Please design the floor of the box that houses the rotator on our harvester head; 60 a year. Datum: the rotator's axis, x across, y to the rear.

Two walls 12.7 thick stand on the floor, outer faces at y = ±80. The outer legs' inner faces are at x = ±382. Inner leg plates, 12.7 thick, hang from its underside between x = 267 and 280 on each side; each brings 6.6 kN of hanging weight.

A slip ring case of 84 diameter sits on the axis. It has M5 threads facing down at x = ±18, and a 10 mm cable leaves through its centre. On each side, between the axis and the inner leg, a group of hoses passes down: one of 36 with either four of 16, or one of 25 and two of 16; and fittings 46 across flats must come up the same way. Two 16 mm hoses and a grease line also pass near x = ±331, y = 38. Mud and oil get everywhere.

The floor closes the box, ties the legs to the walls and lets many lines through. It is a flat S355 plate of 764 × 160, 7.9 thick, cut in one pass with all its openings, then welded. Its long edges end flush with the walls' outer faces, and its ends meet the outer legs.

Each hose way is 170 × 120 with corners of 30. That passes the hoses and the 46 fittings, and still leaves 7 mm to the faces of the walls and of the inner leg for the welds. Between the two ways, a strip 180 wide remains, which seats the 84 slip ring case. It has two 5.5 holes for the case's screws and one of 16 for the cable.

A hole of 50 near each end takes the two hoses and the grease line between the legs. The inner legs cross under both walls, so their load has a short way up. Counted on these two crossings of 12.7 × 12.7 alone, 6.6 kN makes 20 MPa of pull through the plate's thickness, which is little for S355.

The model, in build123d:

```python
"""Box floor."""

from functools import cache
from build123d import *

T8 = 7.94
ROTATOR_Y = 190
BAY = 102
LEG_IN = 280
LEG_OUT, LEG_MID = LEG_IN + BAY, LEG_IN + BAY / 2
BOX_FRONT = 110
BOX_REAR = 270
CUT = Mode.SUBTRACT


def discs(d, *centres, mode=Mode.ADD):
    with Locations(*centres):
        Circle(d / 2, mode=mode)


def holes(d, *centres):
    discs(d, *centres, mode=CUT)


BOX_MID, BOX_HALF = (BOX_FRONT + BOX_REAR) / 2, (BOX_REAR - BOX_FRONT) / 2


@cache
def make_box_floor():
    with BuildPart() as p:
        with BuildSketch():
            Rectangle(2 * LEG_OUT, 2 * BOX_HALF)
            with Locations((175, 0), (-175, 0)):
                RectangleRounded(170, 120, 30, mode=CUT)  # hose ways
            holes(50, (LEG_MID, 38), (-LEG_MID, 38))
            holes(5.5, (18, ROTATOR_Y - BOX_MID), (-18, ROTATOR_Y - BOX_MID))
            holes(16, (0, ROTATOR_Y - BOX_MID))
        extrude(amount=T8)
    return p.part


result = make_box_floor()
```
